- Job: a front-to-back member of the frame that holds a laboratory autosampler on a chromatograph's top, and carries its mounting screws.
- Datum: the rearmost mounting thread, on the flat top.
- Mounting: three M5 threads in line, at 0, 121 and 187 mm forward.
- Front: meets the rear face of a 25.4 mm high aluminium frame member, 197.3 mm forward, and is joined to it for good.
- Rear, in one of its two places: a 3.04 mm aluminium strip, its rear face 62 mm behind the datum, ends against the member's side, 6.35 mm from the line of threads, and is joined to it for good.
- Load: a hand on the sampler gives a tipping moment of 46 N m front to back; at worst one member takes it all.
- Surroundings: indoors, solvent drips, in view.
- Needed: 800 a year.

Both neighbours are aluminium and the joints are permanent, so I weld, and choose 6061 bar. The bar is 25.4 mm high, which brings it flush with the front member, and 12.7 mm wide, since the strip's end lies 6.35 mm from the screw line. It runs 259.3 mm, from the strip's rear face to the front member.

The holes are 5.5 mm for M5 and leave 3.6 mm of metal each side. There the section is 7.2 × 25.4² / 6 = 774 mm³, so the whole 46 N m gives 59 MPa. The front hole is only 10 mm from a weld, where 6061 softens to a yield of roughly 100 MPa; it still holds.

Sawing gives the bar its form. The holes are drilled after welding, because weld shrinkage would shift them against the fixed threads. Powder coat follows and resists the drips.

The part in CadQuery (millimetres):

```python
"""Cross bar. The origin is on the flat top, 67 mm forward of the rearmost mounting thread; +y is forward."""

import cadquery as cq

BAR_W, BAR_H = 12.7, 25.4
FRAME_REAR = -129
FRAME_FRONT = 143
BAR_Y = FRAME_FRONT - BAR_W
MOUNT_HOLES, MOUNT_D = (-67, 54, 120), 5.5  # for M5 screws into the chromatograph's top

bar = (
    cq.Workplane("XY", origin=(0, FRAME_REAR, 0))
    .box(BAR_W, BAR_Y - FRAME_REAR, BAR_H, centered=(True, False, False))
    .faces(">Z")
    .workplane(origin=(0, 0, 0))
    .pushPoints([(0, y) for y in MOUNT_HOLES])
    .hole(MOUNT_D)
)

result = bar
```
